Please design the grip for a toy's hand crank. A finger and thumb hold it and it must spin freely while the crank goes round, up to 60 turns a minute, with about 4 N of push.

It runs on a 3 mm steel pin that stands 16 mm out of the crank's face, which is the datum. A cap will be fixed on the pin's end to keep the grip on. The cap is 5.8 mm in diameter, reaches back to 13 mm from the datum, and should sit partly sunk in the grip. Near the crank a disc's edge comes within 5 mm of the pin's axis, from 0.3 to 1.9 mm out. Dry indoor use. Yearly need: 100.

An 8.5 mm cylinder suits two fingertips, and its 4.25 mm radius passes the disc's edge with 0.75 mm to spare. It is 15.4 mm long, which leaves 0.3 mm of end play at the crank and 0.3 mm under the cap.

The bore is 3.3 mm for a free fit on the 3 mm pin. At the outer end a recess of 6.4 mm diameter and 3 mm depth takes the cap with 0.3 mm of play all round, so the cap holds the grip without clamping it.

One groove, 1.6 mm wide and deep, runs along the side and shows the grip turning. It leaves 1 mm of wall over the bore and opens into the recess at the end. The piece is solid PLA, printed upright with the recess up, so the bore comes out round and needs no support.

The part in CadQuery (millimetres):

```python
"""Knob. Origin on its axis, in the end toward the crank, 0.3 mm out from the crank's face; it runs outward along -X."""

import cadquery as cq

play = 0.3  # on the bore's diameter, and each side of the cap
lead_in = 0.4
crank_angle = 200
cap_d = 5.8
pin_d = 3
cap_depth = 3
knob_d, knob_l, knob_slit, knob_groove = 8.5, 15.4, 1.6, 1.6

knob = (
    cq.Workplane("YZ")
    .circle(knob_d / 2)
    .extrude(-knob_l)
    .edges("%CIRCLE")
    .chamfer(lead_in)
    # Bore, and recess for the cap
    .faces("<X")
    .workplane(origin=(0, 0, 0))
    .cboreHole(pin_d + play, cap_d + 2 * play, cap_depth)
)

# Groove along its side
groove = (
    cq.Workplane("YZ")
    .transformed(rotate=(0, 0, crank_angle))
    .moveTo(knob_d / 2, 0)
    .rect(2 * knob_groove, knob_slit)
    .extrude(-knob_l)
)

result = knob.cut(groove)
```
